Carry two pumps and three fittings under the moulded plastic tank of a spraying multicopter. They hang below the plate and should come off with it as one unit.

Datum: tank centre; x right, y rearward, mm.
- Tank: four M5 inserts at (±52, −40), (±20, 122), each up to 1.5 out of place. Spacers and washers there are 15 across.
- The tank's sump passes down through the plate's level, 68 wide and 143 long, centred.
- Pumps, 0.34 kg each, mounting face 50 x 44, centred at (±87, −40): four M4 on a 28 square. Head and motor reach beyond that face fore and aft, below the plate.
- Flow meter: M4 at (50, 46), (50, 70).
- Strainer: M4 at (40, 140), (60, 140).
- Valve: M4 at (−50, 126), (−50, 144).
- Manoeuvres double the weight.
- Pesticide drips; 200 a year.

The weights are small and all mount on one level, so a flat sheet is enough. I use 2 mm 5052-H32, which stands wet chemicals better than stronger alloys, and cut it by laser.

A pump at double weight pulls with 6.7 N, 35 mm outside its tank screw. Over the 46 mm wide wing that is under 10 MPa.

The outline is 220 mm wide at the pumps' mounting faces and narrows to 132 mm behind them, since only those faces need metal so far out. A 74 x 186 mm window lets the sump through with about 3 mm at each side, and takes out metal that carries nothing.

The inserts' scatter settles the tank holes: 8 mm for M5 gives 1.5 mm each way. A 15 mm washer still overlaps the edge by 2 mm at the end of that play, and friction holds the plate. Pumps and fittings have true threads, so their fourteen holes are plain 4.5 mm.

The part in build123d (millimetres):

```python
"""Pump plate."""

from collections import namedtuple
from build123d import *

FLOAT_HOLE = 8  # for the tank's M5 screws: each stands up to 1.5 off its place, as the moulded tank shrinks
PUMP_PLATE_T = 2
PUMP_PLATE_SCREWS = [(-52, -40), (52, -40), (-20, 122), (20, 122)]
PUMP_X, PUMP_Y = 87, -40
PUMP_SCREWS = [(x, y) for x in (-14, 14) for y in (-14, 14)]
METER_AT = (50, 58)
METER_SCREWS = [(0, -12), (0, 12)]
STRAINER_AT = (50, 140)
STRAINER_SCREWS = [(-10, 0), (10, 0)]
VALVE_AT = (-50, 135)
VALVE_SCREWS = [(0, -9), (0, 9)]
PITCH = {3: 0.5, 4: 0.7, 5: 0.8, 6: 1, 8: 1.25}
CLEAR = {3: 3.4, 4: 4.5, 5: 5.5, 6: 6.4}
DOWN = (0, 0, -1)
ON = (Align.CENTER, Align.CENTER, Align.MIN)
CUT = Mode.SUBTRACT
Bore = namedtuple("Bore", "at along d depth kind", defaults=["drill"])


def through(points, d, top, depth=None, kind="drill"):
    return [Bore((x, y, top), DOWN, d, depth or top, kind) for x, y in points]


PUMP_PLATE_FIXINGS = ([(s * PUMP_X + x, PUMP_Y + y) for s in (-1, 1) for x, y in PUMP_SCREWS]
                      + [(at[0] + x, at[1] + y) for at, screws in ((METER_AT, METER_SCREWS), (STRAINER_AT, STRAINER_SCREWS), (VALVE_AT, VALVE_SCREWS)) for x, y in screws])


def rod(at, along, d, length, mode=Mode.ADD):
    with Locations(Plane(at, z_dir=along)):
        Cylinder(d / 2, length, align=ON, mode=mode)


def drill(holes):
    for h in holes:
        rod(h.at, h.along, h.d, h.depth, CUT)
        if h.kind == "tap":
            rod(h.at, h.along, h.d - PITCH[h.d], h.depth + 3 * PITCH[h.d], CUT)


with BuildPart() as plate:
    with BuildSketch() as plan:
        wing, side = PUMP_X + 23, STRAINER_AT[0] + 16
        half = [(48, -90), (side, PUMP_Y - 23), (wing, PUMP_Y - 23), (wing, PUMP_Y + 23), (side, 5), (side, STRAINER_AT[1] + 12)]
        Polygon(*half, *((-x, y) for x, y in half[::-1]), align=None)
        fillet(plan.vertices(), 6)
        with Locations((0, 18)):
            RectangleRounded(74, 186, 8, mode=CUT)  # round the sump
    extrude(amount=PUMP_PLATE_T)
    drill(through(PUMP_PLATE_SCREWS, FLOAT_HOLE, PUMP_PLATE_T) + through(PUMP_PLATE_FIXINGS, CLEAR[4], PUMP_PLATE_T))

result = plate.part
```
